Design the toothed sheet for the rotor cores of a three-phase hybrid stepper. The full step must be 1.2°, and there are six steps to a tooth pitch.

Measured from the shaft axis, the stator bore is 31.1 mm and the radial gap 0.05 mm. Stator teeth are 0.76 mm wide. The shaft's knurled seat is 10.04 mm, and the core is pressed on it. A flat ring magnet, 28 mm outside and 10.2 mm inside, lies against the core's end face, so nothing may stand proud there.

Each core is 6.5 mm long: 12 of these sheets and one separate end sheet that closes the pack. Four cores share 1.02 N m and run at up to 3,000 rpm. Cores must reach the press as solid packs, and are ground outside once on the shaft. We need 960,000 sheets a year.

Six steps of 1.2° make a 7.2° pitch, so the sheet has 50 teeth. Gaps 1.15 mm wide leave teeth of 0.80 mm at the finished 31.0 mm outside, close to the stator's 0.76 mm, so that aligned teeth face each other almost fully. The finished gaps are 0.85 mm deep with round floors. Their root circle is 29.3 mm, just outside the 28 mm magnet, which therefore bears on solid steel.

The die cuts the outside at 31.2 mm, and the cores are ground to 31.0 mm on the shaft. A sheet cut at 31.0 mm would have no stock for grinding: taking 0.1 mm off its radius would open the gap from 0.05 to 0.15 mm. The root circle is 29.3 mm before and after, so the gaps leave the die 0.95 mm deep.

Thirteen sheets in 6.5 mm gives 0.5 mm stock, M400-50A, from a progressive die. Four half-sheared pegs of 1.6 mm, 0.25 mm high, press into the pits of the next sheet. They sit at 10 mm radius, midway between bore and tooth roots. The first sheet shows only pits on its outer face, and the end sheet takes in the last pegs.

The 10.0 mm bore gives a 0.04 mm press on the knurl, which carries the torque without a key.

CAD program (CadQuery, mm):

```python
"""Rotor lamination."""

import math
import cadquery as cq

SHEET_T, PEG_D, PEG_H = 0.5, 1.6, 0.25
ROTOR_D = 31.0  # as ground on the shaft
GRIND_STOCK = 0.1  # on the radius
TOOTH_GAP = 1.15
TOOTH_DEEP = 0.85
ROTOR_TEETH = 50
ROTOR_PEG_R = 10.0
CORE_BORE = 10.0


def polar(r, degrees):
    return r * math.cos(math.radians(degrees)), r * math.sin(math.radians(degrees))


ROTOR_PEGS = [polar(ROTOR_PEG_R, a) for a in (45, 135, 225, 315)]

slots = (
    cq.Workplane("XY")
    .polarArray(ROTOR_D / 2, 0, 360, ROTOR_TEETH)
    .slot2D(2 * TOOTH_DEEP, TOOTH_GAP)
    .extrude(SHEET_T)
)
pegs = cq.Workplane("XY").pushPoints(ROTOR_PEGS).circle(PEG_D / 2).extrude(PEG_H)

sheet = (
    cq.Workplane("XY")
    .circle(ROTOR_D / 2 + GRIND_STOCK)
    .circle(CORE_BORE / 2)
    .extrude(SHEET_T)
    .cut(slots)
    .cut(pegs)
    .union(pegs.translate((0, 0, SHEET_T)))
)

result = sheet
```
